This fork holds a castor wheel under the front of a pool cleaner and must swivel freely without grease in chlorinated water. The wheel is 86 mm in diameter and 52 mm wide. It turns on an 8 mm headed pin 43 mm above the floor; the head is 17 mm across and 2.6 mm high, and a clip holds the other end 61 mm from the head. The swivel pin is of the same kind and stands upright, 13 mm from the wheel's axis. Its head is underneath, and it hangs the fork from a face 100 mm above the floor. Above 83.5 mm the fork turns in a round pocket of 66 mm diameter. Full of water on the pool's edge, the machine puts about 28 N on each castor. The same fork should serve left and right; we use 300,000 a year.

Both pins run straight in the fork, so it is moulded in acetal, which slides on stainless steel when wet and needs no bushes.

The gap is 52.8 mm wide at the axle, 0.4 mm clear on each side of the wheel. The crown's underside is at 90 mm. That leaves the swivel pin's head, down to 87.4 mm, about 1.6 mm above the tread. From the crown a boss rises to the hanging face at 100 mm, which gives the pin a 10 mm long bearing.

The arms are 3.4 to 3.6 mm thick, and 4 mm between the wheel's gap and the pin's head or clip. One arm has ribs and a boss with a recess that takes the pin's head flush. The other is flat, so that the clip can slide on from below.

The mould halves form the outsides of the arms. One slide forms the gap and another the swivel boss. The axle pin's head sits on the same side in both castors, so one mould serves both.

The part in CadQuery (millimetres):

```python
"""Castor fork. Drawn about its kingpin."""

import math
import cadquery as cq

DRAFT, BORE_DRAFT = 1.0, 0.6
TRAIL = 13
CASTOR_RADIUS = 43
FORK_IN, FORK_OUT, FORK_BOSS, FORK_CROWN, FORK_TOP = 26.4, 30, 33, 90, 100
PIN_D = 8
PIN_HEAD = (17, 2.6)
CASTOR_GRIP = 61


def tan(degrees):
    return math.tan(math.radians(degrees))


def outline(corners, radii, grow, x):
    """A polygon (counter-clockwise) in y and z with rounded corners, moved outward by grow."""
    points = [cq.Vector(x, *c) for c in corners]
    bends = []
    for before, at, after, r in zip([points[-1], *points], points, [*points[1:], points[0]], radii):
        come, go = (at - before).normalized(), (after - at).normalized()
        turn = math.atan2(come.cross(go).x, come.dot(go))
        out = cq.Vector(0, (come + go).z, -(come + go).y).normalized()
        at = at + out * (grow / math.cos(turn / 2))
        if r:
            r = max(r + math.copysign(1, turn) * grow, 0.3)
            back = r * abs(math.tan(turn / 2))
            middle = at - out * math.copysign(r / math.cos(turn / 2) - r, turn)
            bends.append((at - come * back, middle, at + go * back))
        else:
            bends.append((at,))
    edges = []
    for bend, following in zip(bends, [*bends[1:], bends[0]]):
        if len(bend) > 1:
            edges.append(cq.Edge.makeThreePointArc(*bend))
        edges.append(cq.Edge.makeLine(bend[-1], following[0]))
    return cq.Wire.assembleEdges(edges)


def box(x0, x1, y0, y1):
    return [(x0, y0), (x1, y0), (x1, y1), (x0, y1)]


def across(corners, x0, x1, radii=None):
    """A prism along x, from its outline in y and z; it narrows on its way by the draft."""
    radii = radii or [0] * len(corners)
    foot = outline(corners, radii, 0, x0)
    end = outline(corners, radii, -abs(x1 - x0) * tan(DRAFT), x1)
    return cq.Workplane(obj=cq.Solid.makeLoft([foot, end], True))


def along(corners):
    """A prism along y, from its outline in x and z."""
    return cq.Workplane("XZ", origin=(0, 60, 0)).polyline(corners).close().extrude(120)


def boss(end, root, d):
    """A round that is d across at its free end and widens toward its root."""
    height = abs(root - end)
    return cq.Solid.makeCone(
        d / 2, d / 2 + height * tan(BORE_DRAFT), height, cq.Vector(0, 0, end), cq.Vector(0, 0, root - end)
    )


def fork_gap():
    half = [(FORK_IN + 0.25, 20), (FORK_IN - 0.25, 68), (19, FORK_CROWN)]
    return (
        along(half + [(-x, z) for x, z in reversed(half)])
        .edges("|Y").filter(lambda e: abs(e.Center().z - 68) < 0.1).fillet(30)
        .edges("|Y and >Z").fillet(3)
    )


z = CASTOR_RADIUS
side = [(-TRAIL - 25, z + 9), (-TRAIL - 12, z - 12), (-TRAIL + 6, z - 17), (22, z + 4), (17, FORK_CROWN + 3.5), (-16, FORK_CROWN + 3.5), (-TRAIL - 8, z + 22)]
on_axle = (0, -TRAIL, z)

arm = (
    along([(0, 10), (FORK_OUT, 10), (FORK_OUT - 0.2, 69), (20.5, FORK_CROWN + 6), (0, FORK_CROWN + 6)])
    .edges("|Y").filter(lambda e: abs(e.Center().z - 69) < 0.1).fillet(33)
)
fork = across(side, 0, 40, (2, 10, 14, 14, 4, 4, 20)).intersect(arm)

axle_boss = cq.Solid.makeCone(
    12,
    12 - (FORK_BOSS - FORK_IN) * tan(3),
    FORK_BOSS - FORK_IN,
    cq.Vector(FORK_IN, -TRAIL, z),
    cq.Vector(1, 0, 0),
)
fork = fork.union(cq.Workplane(obj=axle_boss))

ribs = [across(box(y - 0.9, y + 0.9, z + 9, 80), FORK_IN - 6, FORK_BOSS) for y in (-TRAIL - 5, -TRAIL + 2)]
ribs.append(across([(-TRAIL + 8, z - 8), (19.5, z + 6.5), (16.5, 80), (14.5, 80), (17.3, z + 8), (-TRAIL + 7, z - 5.8)], FORK_IN - 6, FORK_BOSS))
rib_limit = along([(10, 10), (FORK_BOSS - 0.4, 10), (FORK_BOSS - 0.4, 60), (25, 79), (10, 79)])
for rib in ribs:
    fork = fork.union(rib.intersect(rib_limit))

axle_hole = (
    cq.Workplane("XY", origin=on_axle)
    .polyline([
        (20, 0),
        (20, PIN_D / 2 + 0.08),
        (CASTOR_GRIP / 2 - 0.1, PIN_D / 2 + 0.18),
        (CASTOR_GRIP / 2 - 0.1, PIN_HEAD[0] / 2 + 0.6),
        (40, PIN_HEAD[0] / 2 + 0.7),
        (40, 0),
    ])
    .close()
    .revolve(360, (0, 0, 0), (1, 0, 0))
)
fork = fork.cut(axle_hole).mirror("YZ", union=True)

# the arm on the -x side is flat, so that the axle's clip slides in from below
fork = fork.cut(
    cq.Workplane("XY", origin=(-40, -60, 0)).box(40.1 - CASTOR_GRIP / 2, 120, FORK_CROWN, centered=False)
)
fork = fork.union(cq.Workplane(obj=boss(FORK_TOP, FORK_CROWN + 1, 14.5)))
fork = fork.cut(fork_gap()).cut(cq.Workplane(obj=boss(FORK_CROWN - 1, FORK_TOP + 1, PIN_D + 0.25)))

result = fork
```
